- The front axle beam of a 45 kg rover. It rocks 1.2° each way on a central pin and carries both steered wheels.
- Datum: pin axis, at mid-thickness; x along the beam, z up.
- Pivot: a sleeve 18 mm outside and 30 long is pressed in. Frame plates 32.5 apart, with two 1 mm bush flanges, enclose it.
- Wheel forks seat at x ±170, each with two M8 screws at z ±15.
- On top, M6: a spring lever at x ±20, and steering servo posts at x 70 and 140.
- On the rear face, M6: guide bobbins at x ±130, z −15.
- Frame stops, whose undersides are 30.85 above the pin at x ±40, must meet the beam's top at 1.2°.
- Loads at each wheel, x ±272: 180 N upward, 250 N rearward against a kerb.
- Open to spray. 5 a year.

Six M6 fixings along two faces, and two M8 threads in each end: a slotted 30 × 60 profile brings nearly all of that with it. I saw it to 340 mm from 6063-T6 and anodise it black.

Standing on edge, its 60 mm height resists the wheel load, and its top lies 30 above the pin, where the stops meet it at 1.2°. The 30 mm thickness leaves 0.5 mm between the bush flanges and the frame plates. Slot nuts take lever, posts and bobbins, so no hole weakens the beam there and the servo can be shifted when links are set.

The profile's two cores lie 30 apart and are tapped M8, 24 deep. The wheel's loads act 102 mm beyond the end. The kerb's push bears on half the thickness: 250 × 102 / 15 is 1,700 N, or 850 N per screw. The upward load adds 180 × 102 / 30, about 610 N, to the lower one.

The only cross hole is the 18 mm pivot, reamed, with its mouth chamfered for the sleeve.

CAD program (FreeCAD, mm):

```python
"""Beam."""

import FreeCAD as App
import Part
from FreeCAD import Vector

BEAM_L = 340
BEAM_W = 30
BEAM_H = 60
BEAM_THREAD = 24
LEAD_IN = 0.5
SLEEVE_D = 18
SLOT_8 = dict(half=15, mouth=8.2, lip=2.2, wide=16.5, shoulder=10.3, floor=6, core=6.8)  # 30 x 60 profile, slot 8
UP = Vector(0, 0, 1)
RIGHT = Vector(1, 0, 0)
SIDES = (1, -1)


def drill(shape, places, d, depth):
    """Holes that go in against the z axis of each place."""
    return shape.cut([Part.makeCylinder(d / 2, depth, point - z_dir * depth, z_dir) for point, z_dir in places]).removeSplitter()


def lead_in(shape, places, d, size=LEAD_IN):
    """Chamfers the mouths of holes that go in against the z axis of each place."""
    return shape.cut([Part.makeCone(d / 2, d / 2 + size, size, point - z_dir * size, z_dir) for point, z_dir in places]).removeSplitter()


def prism(points, length):
    """A polygon in XY, extruded along z and centred on the origin's height."""
    corners = [Vector(x, y, -length / 2) for x, y in points]
    return Part.Face(Part.makePolygon(corners + corners[:1])).extrude(UP * length)


def t_slot(slot):
    """One slot of a profile, in the face that looks along +x."""
    half, mouth, wide, under = slot["half"], slot["mouth"] / 2, slot["wide"] / 2, slot["half"] - slot["lip"]
    side = [(half, mouth), (under, mouth), (under, wide), (slot["shoulder"], wide), (slot["floor"], wide - slot["shoulder"] + slot["floor"])]
    return side + [(x, -y) for x, y in side[::-1]]


def profile(slot, cores, length):
    """A slotted profile with a core at each y of cores."""
    half, reach = slot["half"], max(cores)
    body = Part.makeBox(2 * half, 2 * (half + reach), length, Vector(-half, -half - reach, -length / 2))
    upright = [e for e in body.Edges if e.BoundBox.ZLength > length / 2]
    body = body.makeFillet(half / 7, upright)

    groove = prism(t_slot(slot), length)
    places = [(y, a) for y in cores for a in (0, 180)] + [(reach, 90), (-reach, 270)]
    cuts = [groove.rotated(Vector(0, 0, 0), UP, a).translated(Vector(0, y, 0)) for y, a in places]
    cuts += [Part.makeCylinder(slot["core"] / 2, length, Vector(0, y, -length / 2)) for y in cores]
    if reach:
        wall, web = half - slot["lip"], reach - slot["wide"] / 2 - slot["lip"]
        quarter = [(wall, web), (slot["shoulder"] - 1, web), (slot["floor"] - 1, reach - slot["floor"])]
        upper = quarter + [(-x, y) for x, y in quarter[::-1]]
        cuts.append(prism(upper + [(-x, -y) for x, y in upper], length))
    return body.cut(cuts).removeSplitter()


BEAM_CORES = [-BEAM_H / 4, BEAM_H / 4]
BEAM_PIVOT = (Vector(BEAM_W / 2, 0, 0), RIGHT)


def make_beam():
    """Its length lies along z, its height along y."""
    beam = profile(SLOT_8, BEAM_CORES, BEAM_L)
    beam = drill(beam, [(Vector(0, y, s * BEAM_L / 2), UP * s) for s in SIDES for y in BEAM_CORES], 8, BEAM_THREAD)
    beam = drill(beam, [BEAM_PIVOT], SLEEVE_D, BEAM_W)
    return lead_in(beam, [BEAM_PIVOT], SLEEVE_D)


result = make_beam()
Part.show(result)
```
